- Closes the front of a drive bay under a rail tug, so that fingers and plant stems stay out of wheel and chain.
- Datum: ground level, on the tug's centre line.
- Bay walls: faces at 203 and 397 mm from the centre line.
- Deck above: underside at 274 mm. Lower edge of the body: 205 mm.
- A 51 mm pipe, the rail, passes lengthwise through the opening, with its centre 275 mm out and 200 mm up. The gap round it must stay below a finger's width. The wheel flanges let the body shift up to 3.7 mm to either side.
- The front tip of a belly guard lies directly beneath the lower edge and may be knocked upwards.
- Wet; 40 a year, for left and right.

Walls and deck set the outline, 194 × 69 mm; the pipe's opening is the real choice. I cut an arch of 65 mm diameter round the pipe's centre. An arch of 70 mm would leave 9.5 mm all round, but with the body 3.7 mm to one side, the gap would open to 13 mm on the other, more than the 12 mm of a standard test finger, and the turning wheel would be within reach. The 65 mm arch leaves 7 mm all round: with the body 3.7 mm to one side, 3.3 mm still clears the pipe there, and the 10.7 mm on the other is too little for the test finger. The slot between the belly guards and the arch in the body's back wall are 70 mm wide round the same pipe; I ask their designers for 65 mm too.

The arch's top is at 232.5 mm, so 41.5 mm of plate remains under the deck. A knock on the guard below then passes through this plate into deck and walls, to which it is welded, and not into the guard's screws.

Laser-cut S235, 3 mm thick, does this without a bend. The pipe lies 25 mm off the bay's middle, so the plate has a hand, but being flat it serves the other side when turned round. Paint follows welding.

The part in CadQuery (millimetres):

```python
"""Apron. It closes the drive bay under the deck; turned round, it serves the other side."""

import cadquery as cq

RAIL_X = 275
PIPE_Z = 200
WALL = 3
INNER_X, OUTER_X = 200, 400
BAY_X, BAY_W = (INNER_X + OUTER_X) / 2, OUTER_X - INNER_X - 2 * WALL
SKIRT_Z = 205
DECK_Z = 280
DECK_T = 6
UNDER_Z = DECK_Z - DECK_T
ARCH_D = 65  # clears the pipe by 7 all round: too little for a finger, even with the body to one side

apron = (
    cq.Workplane("XZ", origin=(BAY_X, 0, SKIRT_Z))
    .rect(BAY_W, 2 * (UNDER_Z - SKIRT_Z))
    .extrude(WALL / 2, both=True)
    .intersect(
        cq.Workplane("XY", origin=(BAY_X, 0, SKIRT_Z))
        .box(BAY_W, WALL, UNDER_Z - SKIRT_Z, centered=(True, True, False))
    )
    .cut(
        cq.Workplane("XZ", origin=(RAIL_X, 0, PIPE_Z))
        .circle(ARCH_D / 2)
        .extrude(WALL, both=True)
    )
)

result = apron
```
